Two propeller blades pivot between a lower clamp plate and this upper one. Take the rotor's axis as the centre.

The pivots are 8 mm pins at 35 mm on either side. The upper plate lies on low-friction washers, 22 mm across, on the blades' roots. A curved spring washer, 16 mm across, presses on its top under each pin's head. The lower plate has four 5 mm posts that limit the blades' swing, at 10.5 mm across and 17.5 mm along. They end 0.3 mm below this plate and should be covered by it. Four M4 socket head screws, 10 mm from the centre, hold the lower plate to the rotor: two along this plate and two across it. They are tightened before it goes on.

At 3375 rpm each blade pulls outward with 2.6 kN, shared about equally by the two plates. It spins with the rotor, so weight and balance count. 1200 are needed each year, for outdoor use.

Each end takes half of 2.6 kN, or 1.3 kN, along the plate. A flat link does this best, so it is milled from 7075, tumbled and anodised.

It is 4 mm thick and 94 mm long. The ends are 24 mm round, to support the whole 22 mm washer, and have 8 mm holes for the pins. The middle is 19 mm wide, with two 6 mm holes 10 mm from the centre. The section through one of these is the weakest: 13 x 4 = 52 mm², which carries 1.3 kN at 25 MPa. Across a pin's hole there are 64 mm² and 20 MPa. The 6 mm holes let a key reach the two screws along the plate. Its edges overhang the other two, so it comes off before those are turned.

Short arms, 6 mm wide, reach out over the four posts; their inner corners are rounded by 1 mm. The outline is symmetrical about both axes, so the plate balances itself and fits either way round.

CAD program (CadQuery, mm):

```python
"""Blade plate."""

import math

import cadquery as cq

PROP_SCREWS = [(10, 0), (0, 10), (-10, 0), (0, -10)]
BLADE_R = 35
YOKE_POST = (10.5, 17.5)
YOKE_POST_D = 5
STRAP_T = 4
BLADE_PIN = 8

HALF_W = 19 / 2
END_R = 12
FILLET = 1

post_x, post_y = YOKE_POST
lug_r = (YOKE_POST_D + 1) / 2
lug_in = post_y - lug_r
lug_out = post_y + lug_r

# fillet between the strap's side and its round end
fillet_x = HALF_W + FILLET
fillet_y = BLADE_R - math.sqrt((END_R + FILLET) ** 2 - fillet_x**2)
k = END_R / (END_R + FILLET)
end_x = k * fillet_x
end_y = BLADE_R - k * (BLADE_R - fillet_y)

# up the right side and over the top, then down the left side and round the bottom
plan = cq.Workplane("XY").moveTo(HALF_W, -fillet_y)
for s in (1, -1):
    plan = (
        plan.lineTo(s * HALF_W, -s * (lug_out + FILLET))
        .tangentArcPoint((s * post_x, -s * lug_out), relative=False)
        .tangentArcPoint((s * post_x, -s * lug_in), relative=False)
        .tangentArcPoint((s * HALF_W, -s * (lug_in - FILLET)), relative=False)
        .lineTo(s * HALF_W, s * (lug_in - FILLET))
        .tangentArcPoint((s * post_x, s * lug_in), relative=False)
        .tangentArcPoint((s * post_x, s * lug_out), relative=False)
        .tangentArcPoint((s * HALF_W, s * (lug_out + FILLET)), relative=False)
        .lineTo(s * HALF_W, s * fillet_y)
        .tangentArcPoint((s * end_x, s * end_y), relative=False)
        .threePointArc((0, s * (BLADE_R + END_R)), (-s * end_x, s * end_y))
        .tangentArcPoint((-s * HALF_W, s * fillet_y), relative=False)
    )

result = (
    plan.close()
    .pushPoints([(0, -BLADE_R), (0, BLADE_R)])
    .circle(BLADE_PIN / 2)
    .pushPoints(PROP_SCREWS[1::2])
    .circle(3)
    .extrude(STRAP_T)
)
```
